A robot's post stands on its frame, and the 3 mm top deck of the front cover lies round it. That cover has to slide off forwards without anyone loosening the post. We want a piece between the post's flange and the frame that allows this.

Datum: the post's axis, on the frame's flat top, where the deck lies too.
- Post flange: 100 mm across. Below it a 54 mm socket goes down into the frame. Four M6 screws on an 80 mm circle, at 45° to the driving direction, pass into the frame.
- Front deck: a slot 73 mm wide, open to the rear, ending 40.5 mm ahead of the axis with 6 mm inside corners.
- Rear deck: its edge is 48.25 mm behind the axis.

A person leaning on the robot puts 51 Nm on the flange. The piece shows in the slot. One per robot, 20 robots a year.

The flange has to sit higher than the deck, or it would trap it. With a 3 mm deck I choose 4 mm sheet, so the deck slides out with 1 mm to spare under the flange.

The outline fills the deck's slot with a 0.5 mm gap: 72 mm wide, from 47.75 mm behind the axis to 40 mm ahead, with 6 mm front corners. Its sides are straight and parallel, which lets the deck pass along them.

A 54.4 mm hole clears the socket. Four 6.6 mm holes take the flange's screws, with at least 4.4 mm of metal to the edge. The 51 Nm becomes about 51/0.057 = 900 N, shared by two screws, and the shim is only squeezed between flat faces.

It is laser-cut from 5052-H32; rolled sheet is flat and even enough that no machining follows. Black anodising covers what shows.

The part in CadQuery (millimetres):

```python
"""Post shim. Fills the front deck's slot, and carries the post's flange on the crossmember."""

import cadquery as cq

SEAM_X, SEAM_GAP = -48, 0.5
FRONT_START = SEAM_X + SEAM_GAP / 2
SHIM_T, SHIM_W, SHIM_END = 4, 72, 40  # the post stands on it, so that the front hood slides off under the flange
SOCKET_D = 54
FLANGE_PCD = 80
CLEAR = {3: 3.4, 4: 4.5, 5: 5.5, 6: 6.6, 10: 10.5}

shim = (
    cq.Workplane("XY", origin=(FRONT_START, 0, 0))
    .box(SHIM_END - FRONT_START, SHIM_W, SHIM_T, centered=(False, True, False))
    .edges("|Z and >X")
    .fillet(6)
    .faces(">Z")
    .workplane(origin=(0, 0, 0))
    .hole(SOCKET_D + 0.4)
    .faces(">Z")
    .workplane(origin=(0, 0, 0))
    .polarArray(FLANGE_PCD / 2, 45, 360, 4)
    .hole(CLEAR[6])
)

result = shim
```
